A tour-guide robot keeps its front castor on uneven indoor floors with a sprung, pivoted part; eleven are needed a year. Measured from its pivot, a 12 mm pin in two flanged bushes (14 mm outside, flanges 20 × 1 mm) between fork faces 40 mm apart, the castor's M10 × 15 stem stands 115 mm ahead with its seat 35 mm up, and a level spring, 34 mm across and 66 mm long, pushes forward from a fixed seat 46 mm behind and 97 mm up, round an M8 rod that also carries end stops 20 and 22 mm across. The castor wheel trails its stem by 22 mm and bears up to 415 N, while the part swings 3° down and 12° up.

The crank has to turn a castor's lift into a push on a level spring, so it gets two arms round one bore. I mill it from a single block of 6061-T6: the side profile is cut in one setting, and two holes follow from other sides.

It is 37.6 mm wide. With both bush flanges that makes 39.6 mm, which leaves 0.4 mm of play in the fork. At least 7 mm of metal surrounds the 14 mm bore.

The castor arm is 18 mm thick, so the whole stem finds thread. With the castor swivelled forward, the load gives at most 415 N × 85 mm = 35 N m at its root, or 17 MPa, which leaves plenty for knocks. The spring arm is 16 mm thick, with its face 20 mm ahead of the pivot, where the 66 mm spring ends. Its 18 mm hole clears the 8 mm rod by about 1 mm at the tightest end of the swing.

The part in CadQuery (millimetres):

```python
"""Rocker. The pivot's axis is z, through the origin; ahead is -x and up is +y."""

import cadquery as cq

CASTOR_X = 255
CASTOR_H = 83
ROCKER_X, ROCKER_Z, ROCKER_W, ROCKER_ARM, ROCKER_FACE, ROCKER_T = -140, 48, 37.6, 97, 20, 16  # the pivot lies about as low as the castor's axle, so a sill's push does not hold the castor down
BUSH_D = 14
SPRING_D = 34

ROCKER_LOW, CASTOR_ARM = CASTOR_H - ROCKER_Z, -CASTOR_X - ROCKER_X

back, front, top, nose = -ROCKER_FACE, -ROCKER_FACE - ROCKER_T, ROCKER_ARM + SPRING_D / 2 + 5, CASTOR_ARM - 16


def at_end(edge):
    return edge.Center().y > top - 1 or edge.Center().x < nose + 1


rocker = (
    cq.Workplane("XY")
    .polyline([(nose, ROCKER_LOW), (-44, ROCKER_LOW), (-10, -14), (14, -14), (14, 8), (back, 68), (back, top), (front, top), (front, 68), (-52, ROCKER_LOW + 18), (nose, ROCKER_LOW + 18)])
    .close()
    .extrude(ROCKER_W / 2, both=True)
)
rocker = rocker.edges("|Z").filter(lambda e: not at_end(e)).fillet(10)
rocker = rocker.edges("|Z").filter(at_end).fillet(3)
rocker = rocker.cut(cq.Workplane("XY").circle(BUSH_D / 2).extrude(ROCKER_W, both=True))

rocker = (
    rocker
    .copyWorkplane(cq.Workplane("YZ", origin=(back, ROCKER_ARM - 2, 0)))
    .circle(18 / 2)
    .cutBlind(-ROCKER_T)
    .copyWorkplane(cq.Workplane("XZ", origin=(CASTOR_ARM, ROCKER_LOW, 0)))
    .circle(10 / 2)
    .cutBlind(-18)
)

result = rocker
```
